Control gear for a wet bench is wired on the workshop table, then goes as one unit into a dry plastic header.

Datum: the lower left of four mounting bosses. The bosses have M5 threads, stand 18 mm off the rear wall, and lie at x = 0 and 355, z = 0 and 396.
- Free room: x = -28 to 418, z = -18 to 421.
- Two top-hat rails: M4 screws at x = 18 and 338, z = 165 and 291.
- Valve island: M4 at x = 162 and 338, z = 68.
- Circuit board on M3 standoffs: x = 5 and 135, z = 16 and 106.
- The gear weighs about 3 kg.
- The mounting must be earthed and give the gear a common earth point.
- Screws are reached from the front only.
- 40 a year.

Earthing rules out a plastic plate, and screws reached only from the front rule out nuts. So the plate must conduct and be thick enough to thread. Aluminium 5052-H32, 5 mm thick, gives an M4 screw seven turns. The plate weighs about 2.2 kg, easy to lift in with its gear, and in the dry header it needs no coating.

It measures 385 × 420 mm, a little beyond the bosses on every side, with 4 mm corners. The four mounting holes are 5.5 mm for M5 screws. Seven holes are tapped M4: four for the rails, two for the valve island, and one for the earth screw at x = 65, z = 210. Four are tapped M3 for the board. Screw tips that come through have 18 mm of room behind.

The outline and mounting holes are laser cut. The threaded holes are drilled and tapped, which gives cleaner threads than a cut edge.

The model, in CadQuery:

```python
"""Backplate, lying flat with its front up and its lower left corner at the origin; the datum boss is then at x = 15, y = 12.

The places below are measured on the whole bench, where that boss is at x = -610, z = 1587.
"""

import cadquery as cq

CORNER = 4
HOOD_Y = 850
BACKPLATE = ((-625, -240), (HOOD_Y - 23, HOOD_Y - 18), (1575, 1995))
BACKPLATE_SCREWS = [(x, z) for x in (-610, -255) for z in (1587, 1983)]
CONTROL_RAIL, CONTROL_RAILS = 330, [(-432, 1878), (-432, 1752)]
ISLAND_AT = (-360, 1655)
ISLAND_SCREWS = (-88, 88)
BOARD_AT = (-540, 1648)
BOARD_SCREWS = [(x, y) for x in (-65, 65) for y in (-45, 45)]
EARTH_SCREW = (-545, 1797)


def size(ends):
    return ends[1] - ends[0]


def within(centre, point):
    return (centre[0] + point[0], centre[1] + point[1])


def rail_holes(length):
    return (5 - length / 2, length / 2 - 5)


rails = [(x + step, z) for x, z in CONTROL_RAILS for step in rail_holes(CONTROL_RAIL)]
island = [(ISLAND_AT[0] + step, ISLAND_AT[1]) for step in ISLAND_SCREWS]

u, thick, v = BACKPLATE

result = (
    cq.Workplane("XY")
    .box(size(u), size(v), size(thick), centered=False)
    .edges("|Z")
    .fillet(CORNER)
    # A workplane that takes the bench's sizes and leaves the board lying flat, its corner at the origin.
    .faces(">Z")
    .workplane(origin=(-u[0], -v[0], 0))
    .pushPoints(BACKPLATE_SCREWS)
    .hole(5.5)
    .pushPoints([*rails, *island, EARTH_SCREW])
    .hole(4)
    .pushPoints([within(BOARD_AT, p) for p in BOARD_SCREWS])
    .hole(3)
)
```
